Shaft for a 3,000 rpm servo motor. Positions in mm from the mounting face, positive to the rear.

- Output, −60 to 0: 32 k6, key 10 x 8 x 45 centred at −30, M10 centre thread. The customer's hub seats on a shoulder at 0.
- Lip seal for 40 mm, at 1 to 8.
- Bearing 40 x 23 at 12 to 35, fixed both ways, fitted from the front.
- Rotor core, fitted from the rear: bore 50, 74 to 394, with an 8 mm disc at each end. Two opposite notches take 8 x 7 x 316 keys and reach radius 28.3.
- Bearing 30 x 19 at 431 to 450, fixed to the shaft.
- Encoder: 1:10 taper plug, 9.25 mm at the rear end face, position 466, drawn in by an M4 screw.
- Loads: 110 N m; 2,500 N radial at −30.

Quantity: 2,000 a year.

C45 is strong enough and its seal track can be hardened. The shaft is turned with grinding stock, the keyways are milled, and the seats are ground. The ground seats meet their shoulders at 0, 35, 66 and 431 in a radius of 0.4 mm, because a grinding wheel can't leave a sharp inner corner and a crack could start at one. The bore chamfers of the bearings, the disc and a usual hub clear the radius.

The diameters fall away from a 55 mm collar between 35 and 66 mm. The front bearing comes on from one side, the disc and core from the other, and both stop on the collar. Circlip grooves of 37.5 and 28.6 mm hold the bearings outward.

The seal track is 39.85 mm, so the 40 mm bearing passes it untouched. A cone at its front opens the seal's lip and still leaves a shoulder for the hub.

The output keyway is 5 mm deep and leaves a 27 mm circle. At its inner end, bending is 29 MPa and shear 28 MPa, together 57 MPa before the notch factor.

The core seat is 50.04 mm, tight in the core. Its two keyways lie opposite each other, so they keep the rotor in balance. The rear end has the taper, with the M4 thread beneath.

The model, in FreeCAD:

```python
"""Shaft."""

import math
import FreeCAD as App
import Part
from FreeCAD import Vector

END_D, END_L = 32.01, 60
KEY_W = 10
KEY_L = 45
KEY_Z = -30
KEYWAY_DEPTH, KEY_TIGHT = 5, 0.03  # P9
END_THREAD, END_THREAD_L, CENTRE_D = 10, 22, 12.4  # DIN 332 centre thread
PITCH = {3: 0.5, 4: 0.7, 5: 0.8, 8: 1.25, 10: 1.5}
TAP_DRILL = {3: 2.5, 4: 3.3, 5: 4.2, 8: 6.8, 10: 8.5}
TRACK_D, TRACK_LEAD = 39.85, (1.55, 3.6)  # DIN 3760: 40 h11, which the bearing passes untouched, and the cone that opens the lip
FRONT_BEARING, FRONT_BEARING_Z = (40, 90, 23), 12  # 6308
FRONT_BEARING_END = FRONT_BEARING_Z + FRONT_BEARING[2]
FRONT_CLIP, REAR_CLIP = (37.5, 1.75, 1.85), (28.6, 1.5, 1.6)  # DIN 471: groove, ring, groove width
REAR_BEARING, REAR_BEARING_Z = (30, 72, 19), 431  # 6306
SHEET, SHEETS, STACK_Z = 0.5, 640, 74
STACK_L = SHEET * SHEETS
STACK_END = STACK_Z + STACK_L
CORE_SEAT_D = 50.04
CORE_KEY = (8, 7, STACK_L - 4)
CORE_KEYWAY_DEPTH = 4
CORE_KEY_TURNS = (0, 180)  # two keys, opposite each other, keep the rotor in balance
DISC_T = 8
FRONT_JOURNAL, REAR_JOURNAL, COLLAR_D = 40.01, 30.01, 55
REAR_SHOULDER_D, TAIL_D, TAIL_Z, SHAFT_END = 38, 24, 455, 466
SHAFT_LEAD, GROUND_LEAD = 0.8, (0.3, 1.2)  # chamfers, and the ground lead-in tapers of the inner seats
SEAT_ROOT_R = 0.4  # where a ground seat meets its shoulder; the bore chamfers of the parts clear it
TAPER_D, TAPER_L, TAPER_SLOPE, TAPER_SCREW, TAPER_THREAD_L = 9.25, 8, 0.1, 4, 20  # encoder taper 1:10

ORIGIN, AXIS = Vector(0, 0, 0), Vector(0, 0, 1)


def lean(height, angle):
    """Height times the tangent of the angle; here it gives the depth of a drill's point from its radius."""
    return height * math.tan(math.radians(angle))


def half_section(points):
    """A face through (radius, z) points, to be revolved; a third number rounds that corner, which must be square."""
    corners = [Vector(p[0], 0, p[1]) for p in points]
    edges = []
    last = corners[-1]
    for i, p in enumerate(points):
        corner = corners[i]
        if len(p) == 3:
            back = (corners[i - 1] - corner).normalize() * p[2]
            ahead = (corners[(i + 1) % len(corners)] - corner).normalize() * p[2]
            middle = corner + (back + ahead) * (1 - math.sqrt(0.5))
            edges.append(Part.LineSegment(last, corner + back).toShape())
            edges.append(Part.Arc(corner + back, middle, corner + ahead).toShape())
            last = corner + ahead
        else:
            edges.append(Part.LineSegment(last, corner).toShape())
            last = corner
    return Part.Face(Part.Wire(edges))


def tapped(size, length):
    """A blind tapped hole below z = 0: the thread, and the drilled hole under it."""
    r, depth = TAP_DRILL[size] / 2, length + 2 * PITCH[size]
    return half_section([(0, 0), (size / 2, 0), (size / 2, -length), (r, -length), (r, -depth), (0, -depth - lean(r, 20))]).revolve(ORIGIN, AXIS, 360)


COLLAR_END = STACK_Z - DISC_T
CORE_SEAT_END = STACK_END + DISC_T + 2
REAR_CLIP_Z = REAR_BEARING_Z + REAR_BEARING[2]
KEYWAYS = [(KEY_W, KEY_L, KEY_Z, END_D, KEYWAY_DEPTH, 0),  # width, length, middle, seat, depth, turn from underneath
           *[(CORE_KEY[0], CORE_KEY[2], STACK_Z + STACK_L / 2, CORE_SEAT_D, CORE_KEYWAY_DEPTH, turn) for turn in CORE_KEY_TURNS]]
CLIP_GROOVES = [(FRONT_CLIP, FRONT_BEARING_Z - FRONT_CLIP[2]), (REAR_CLIP, REAR_CLIP_Z)]


def shaft_steps():
    """(diameter, from, to) along the shaft."""
    return [(END_D, -END_L, 0), (TRACK_D, 0, FRONT_BEARING_Z), (FRONT_JOURNAL, FRONT_BEARING_Z, FRONT_BEARING_END), (COLLAR_D, FRONT_BEARING_END, COLLAR_END),
            (CORE_SEAT_D, COLLAR_END, CORE_SEAT_END), (REAR_SHOULDER_D, CORE_SEAT_END, REAR_BEARING_Z), (REAR_JOURNAL, REAR_BEARING_Z, TAIL_Z), (TAIL_D, TAIL_Z, SHAFT_END)]


def step_outline(d, start, end):
    """Every step but the collar has a lead-in at the end over which its parts are fitted; a seat has a radius at its shoulder."""
    r, (across, along) = d / 2, {TRACK_D: TRACK_LEAD, FRONT_JOURNAL: GROUND_LEAD, CORE_SEAT_D: GROUND_LEAD}.get(d, (SHAFT_LEAD, SHAFT_LEAD))
    if d == COLLAR_D:
        return [(r, start), (r, end)]
    root = (SEAT_ROOT_R,) if d in (END_D, FRONT_JOURNAL, CORE_SEAT_D, REAR_JOURNAL) else ()
    return [(r - across, start), (r, start + along), (r, end, *root)] if start < COLLAR_END else [(r, start, *root), (r, end - along), (r - across, end)]


def shaft_outline():
    return [p for step in shaft_steps() for p in step_outline(*step)]


def keyway(width, length, middle, seat, depth, turn):
    """The round-ended cutter of a keyway, from its floor to 1 mm outside the seat."""
    r, y = width / 2, depth - seat / 2
    low, high = middle - length / 2, middle + length / 2
    a, b = Vector(-r, y, low + r), Vector(r, y, low + r)
    c, d = Vector(r, y, high - r), Vector(-r, y, high - r)
    outline = Part.Wire([Part.Arc(a, Vector(0, y, low), b).toShape(),
                         Part.LineSegment(b, c).toShape(),
                         Part.Arc(c, Vector(0, y, high), d).toShape(),
                         Part.LineSegment(d, a).toShape()])
    cutter = Part.Face(outline).extrude(Vector(0, -depth - 1, 0))
    cutter.rotate(ORIGIN, AXIS, turn)
    return cutter


taper = TAPER_D / 2 - TAPER_L * TAPER_SLOPE / 2
shaft = half_section([(0, -END_L), *shaft_outline(), (0, SHAFT_END)]).revolve(ORIGIN, AXIS, 360)
for (groove, _, width), z in CLIP_GROOVES:
    shaft = shaft.cut(half_section([(groove / 2, z), (25, z), (25, z + width), (groove / 2, z + width)]).revolve(ORIGIN, AXIS, 360))
for width, length, middle, seat, depth, turn in KEYWAYS:
    shaft = shaft.cut(keyway(width - KEY_TIGHT, length, middle, seat, depth, turn))

end_hole = tapped(END_THREAD, END_THREAD_L)
end_hole.Placement = App.Placement(Vector(0, 0, -END_L), App.Rotation(Vector(1, 0, 0), 180))
shaft = shaft.cut(end_hole)
shaft = shaft.cut(Part.makeCone(CENTRE_D / 2, 0, CENTRE_D / 2 * math.sqrt(3), Vector(0, 0, -END_L)))  # 60 degree centre

tail_hole = tapped(TAPER_SCREW, TAPER_THREAD_L)
tail_hole.translate(Vector(0, 0, SHAFT_END))
shaft = shaft.cut(tail_hole)
shaft = shaft.cut(Part.makeCone(taper, TAPER_D / 2, TAPER_L, Vector(0, 0, SHAFT_END - TAPER_L)))

result = shaft
Part.show(result)
```
